An angle chip on a small board reads a magnet on the end of a motor shaft. This part stands on the motor's end face and holds the board. Measure rearward from that face, with up at 90° and angles anticlockwise seen from the rear.

- End face: two holes, 0.8 mm across and 0.9 deep, on a radius of 2.85 mm at 135° and 315°.
- Board: front face at 4.7 mm, 0.8 mm thick, with two 0.65 mm holes 2.15 mm left and right of the axis and 1.4 below it.
- The chip must lie within 0.15 mm of the shaft's axis.
- The magnet's holder, 3.7 mm across, turns at 30,300 rpm up to 2.9 mm.
- A flexible strip, 2.8 mm wide, runs rearward 2.95 mm below the axis.
- Room: a circle of 6.9 mm, cut off 3.05 mm above the axis.
- The part must not disturb the magnet's field.
- 3,000 a year, indoors.

The board needs a stand that surrounds a spinning magnet and leaves the bottom open for the strip. That makes a C-shaped wall, 6.6 mm across and 0.9 mm thick at its foot, flattened on top 3 mm above the axis. The gap runs from 236° to 304°, about 4 mm wide where the 2.8 mm strip passes.

Glass-filled PBT is non-magnetic and stiff, and a mould forms wall and pegs together. The wall is 4.7 mm high with 0.6° of draft.

Two 0.7 mm pegs enter the end face. At the other end, two 0.6 mm pegs enter the board; they stand on 0.9 mm bosses that merge with the wall and stay 0.27 mm clear of the magnet's holder. Peg play adds up to 0.05 + 0.025 = 0.075 mm, half of the 0.15 allowed, and the rest is left for hole positions. All pegs are 0.7 mm long, so none reaches the bottom of its hole or passes through the board. Loose pegs only locate: glue holds the part to the end face and the board to the part.

CAD program (CadQuery, mm):

```python
"""Board spacer. Pegged to the motor's end face and to the encoder board, it holds the angle chip within 0.15 of the magnet's axis."""

import math
import cadquery as cq

TUBE_L = 26.3
GUIDE_FLANGE_L = 0.7
RING_L = 13
FRONT_FLANGE_L = 1
SHELL_L = 24
REAR_FLANGE_L = 1.2
WINDOW_Z = 7.1
BORE_LEAD_IN = 0.15
BOARD_T = 0.8
PILOT_L = 1.6
BOARD_PEG_D = 0.6
BOARD_PEG_L = 0.7
ENCODER_PEGS = [(-2.15, -1.4), (2.15, -1.4)]
ENCODER_BOARD_D = 6.6
SPACER_WALL, SPACER_FLAT_Y, SPACER_BOSS_D, SPACER_GAP_ANGLES = 0.9, 3, 0.9, (236, 304)  # open for the link strip
PEG_D = 0.7
PEG_L = 0.7
PEG_R = 2.85
PEG_ANGLES = (135, 315)
DRAFT = 0.6
RING_AT = TUBE_L + GUIDE_FLANGE_L
SHELL_AT = RING_AT + RING_L + FRONT_FLANGE_L
CAP_AT = SHELL_AT + SHELL_L + REAR_FLANGE_L
SPACER_AT = CAP_AT + PILOT_L
ENCODER_BOARD_AT = CAP_AT + WINDOW_Z - BOARD_T
SPACER_L = ENCODER_BOARD_AT - SPACER_AT


def polar(r, angle):
    return r * math.cos(math.radians(angle)), r * math.sin(math.radians(angle))


first, last = SPACER_GAP_ANGLES
outer_r = ENCODER_BOARD_D / 2
inner_r = outer_r - SPACER_WALL
inner_flat_y = SPACER_FLAT_Y - SPACER_WALL
outer_flat_x = math.sqrt(outer_r**2 - SPACER_FLAT_Y**2)
inner_flat_x = math.sqrt(inner_r**2 - inner_flat_y**2)

wall = (
    cq.Workplane("XY")
    .moveTo(*polar(inner_r, last))
    .lineTo(*polar(outer_r, last))
    .threePointArc((outer_r, 0), (outer_flat_x, SPACER_FLAT_Y))
    .lineTo(-outer_flat_x, SPACER_FLAT_Y)
    .threePointArc((-outer_r, 0), polar(outer_r, first))
    .lineTo(*polar(inner_r, first))
    .threePointArc((-inner_r, 0), (-inner_flat_x, inner_flat_y))
    .lineTo(inner_flat_x, inner_flat_y)
    .threePointArc((inner_r, 0), polar(inner_r, last))
    .close()
    .extrude(SPACER_L, taper=DRAFT)
)
pegs = (
    cq.Workplane("XY")
    .pushPoints([polar(PEG_R, angle) for angle in PEG_ANGLES])
    .circle(PEG_D / 2)
    .extrude(-PEG_L)
)
bosses = (
    cq.Workplane("XY")
    .pushPoints(ENCODER_PEGS)
    .circle(SPACER_BOSS_D / 2)
    .extrude(SPACER_L, taper=DRAFT)
)
board_pegs = (
    cq.Workplane("XY")
    .workplane(offset=SPACER_L)
    .pushPoints(ENCODER_PEGS)
    .circle(BOARD_PEG_D / 2)
    .extrude(BOARD_PEG_L)
)

spacer = wall.union(pegs).union(bosses).union(board_pegs)
spacer = spacer.faces("<Z or >Z").edges().chamfer(BORE_LEAD_IN)

result = spacer
```
